This cross wall closes the front of a rover's electronics box and helps to hold up the deck, which carries 2 N of spare load. The box is 80 mm wide and 35 mm high inside; measured from the centre line and the floor's top, the 5 mm floor has two openings of 16.3 x 5.3 mm at ±24 mm and an M3 screw coming up at 0, and the 5 mm deck has one such opening at 0. Behind it, 5 mm away, a motor driver's heat sink 23 mm wide, from 6 to 30 mm up, needs air, and left of the sink a sensor lead must pass with its 10.2 x 2.5 mm plug already on. The rover works indoors, and a single bulkhead is needed a year.

The openings are 5.3 mm wide, so the plate is 5 mm thick, in laser-cut acrylic. It is 79.7 mm wide, which leaves 0.3 mm for it to go in between the walls.

Two tabs stand in the floor and one in the deck. With both floor tabs taking the turning, one screw in the middle is enough, and its nut sits in a T-slot cut up from the lower edge.

The heat sink sets the vents: three upright slots, 5 x 19 mm and 9 mm apart, which together span exactly its 23 mm. They run from 12 to 31 mm up, so 4 mm of plate remains above them, between them and over the T-slot.

The plug measures 10.5 mm across its corners. An 11 mm hole passes it, 21 mm left of the centre and 24 mm up, which again leaves 4 mm to the nearest vent.

The part in build123d (millimetres):

```python
"""Bulkhead, drawn flat as seen from inside the box: x runs across from the centre line, y up from the floor's top."""

from build123d import *

T = 5
WIDTH = 90
HEIGHT = 45
WALL_H = HEIGHT - 2 * T
PLAY = 0.3  # of a tab, nut or screw in its slot
TAB_LEAD_IN = 0.6
NUT_POCKET = (5.5 + PLAY, 2.4 + PLAY)  # T-slot for an ISO 4032 M3 nut
NUT_SUNK = 3  # from the plate's edge to the nut
T_SLOT_DEPTH = 8
BULKHEAD_W = WIDTH - 2 * T - PLAY
BULKHEAD_TAB = 16
BULKHEAD_TAB_Y = 24
BULKHEAD_HOLE = (-21, 24, 11)  # across, up, diameter: passes the sensor lead's plug
VENT = (19, 5)  # length and width of a slot
VENT_PITCH = 9  # three of them face the heat sink
VENT_UP = 21.5
SIDES = (-1, 1)


def t_slot():
    """A screw's channel with a nut's pocket, running up from an edge at y = 0."""
    with BuildSketch() as slot:
        Rectangle(3 + PLAY, T_SLOT_DEPTH, align=(Align.CENTER, Align.MIN))
        with Locations((0, NUT_SUNK)):
            Rectangle(*NUT_POCKET, align=(Align.CENTER, Align.MIN))
    return slot.sketch


def tab_ends(sketch):
    rows = sketch.vertices().group_by(Axis.Y)
    return rows[0] + rows[-1]


slot = t_slot()
with BuildPart() as bulkhead:
    with BuildSketch() as outline:
        Rectangle(BULKHEAD_W, WALL_H, align=(Align.CENTER, Align.MIN))
        with Locations((0, WALL_H + T / 2), *[(side * BULKHEAD_TAB_Y, -T / 2) for side in SIDES]):
            Rectangle(BULKHEAD_TAB, T)
        chamfer(tab_ends(outline), TAB_LEAD_IN)
        add(slot, mode=Mode.SUBTRACT)
        with Locations(BULKHEAD_HOLE[:2]):
            Circle(BULKHEAD_HOLE[2] / 2, mode=Mode.SUBTRACT)
        with Locations((0, VENT_UP)), GridLocations(VENT_PITCH, 0, 3, 1):
            SlotOverall(*VENT, rotation=90, mode=Mode.SUBTRACT)
    extrude(amount=T)

result = bulkhead.part
```
